This is the moving plate of a spring-applied motor brake. Six springs at radius 21.4 push it with 121 N against a friction disc that rubs between 32 and 37 mm diameter. A magnet pulls it back by 0.2 mm.

Take the motor axis as datum, top at 90°. The magnet has a 25 mm centre pole and a rim from 37.6 to 48 mm; at 200 N of pull about 0.33 mWb crosses the plate. Three fixed round spacers, 4.8 mm in diameter, stand at radius 21.2, at 30, 150 and 270°, and must keep the plate from turning under 0.85 Nm while it slides. Their length will be set to suit your thickness, up to 4 mm.

A 12 mm shaft passes through the middle. At the top a lead trough, 9.4 mm wide with its underside at 20 mm, can shift 0.3 mm to either side. The housing bore is 50 mm. Quantity: 20,000 a year.

The plate is both a magnetic bridge and a friction face. Mild steel DC01 does both, blanked in a compound die and ground flat on both sides, since the whole stroke is 0.2 mm. Nickel plating keeps rust off the rubbing face.

Thickness comes from the flux. At the edge of the 25 mm pole, 3.3 mm of steel gives 259 mm², so 0.33 mWb makes 1.3 T. Thinner steel would move toward saturation and cost pull.

The outside is 48 mm, to cover the magnet's rim. Three slots, 4.9 mm wide and open at the edge, fit round the spacers with 0.1 mm of play. They guide the stroke and take the torque: 0.85 Nm at 21.2 mm is about 13 N on each, so no separate guide is needed.

The 13 mm bore clears the shaft by 0.5 mm all round. The notch at the top is 11 mm wide with its floor at 19.4 mm, so the trough stays free wherever it floats.

The model, in build123d:

```python
"""Armature."""

from build123d import *

BRAKE_D = 48
BRAKE_BORE = 13
BRAKE_R = 21.2
BRAKE_SCREWS = (30, 150, 270)
LEAD_SLOT_W = 11
LEAD_NOTCH_Y = 19.4
ARMATURE_T = 3.3
SPACER_D = 4.8
GUIDE_PLAY = 0.1


def outline(corners, plane=Plane.XY):
    """A polygon whose corners (x, y, radius) are rounded."""
    with BuildSketch() as sketch:
        with BuildLine():
            Polyline([corner[:2] for corner in corners], close=True)
        make_face()
        for x, y, radius in (corner for corner in corners if len(corner) > 2):
            fillet(sketch.vertices().sort_by_distance((x, y, 0))[0], radius)
    return plane * sketch.sketch_local


def lead_way(floor, width=LEAD_SLOT_W, radius=1.5):
    """The notch in the top of the plate for the lead trough."""
    return outline([(width / 2, floor, radius), (width / 2, BRAKE_D), (-width / 2, BRAKE_D), (-width / 2, floor, radius)])


def brake_face(bore, *notch):
    with BuildSketch() as face:
        Circle(BRAKE_D / 2)
        Circle(bore / 2, mode=Mode.SUBTRACT)
        add(lead_way(*notch), mode=Mode.SUBTRACT)
    return face.sketch


def armature_face():
    with BuildSketch() as face:
        add(brake_face(BRAKE_BORE, LEAD_NOTCH_Y))
        with PolarLocations(BRAKE_R + SPACER_D / 2, len(BRAKE_SCREWS), BRAKE_SCREWS[0]):
            SlotCenterToCenter(SPACER_D, SPACER_D + GUIDE_PLAY, mode=Mode.SUBTRACT)
    return face.sketch


with BuildPart() as armature:
    extrude(armature_face(), ARMATURE_T)

result = armature.part
```
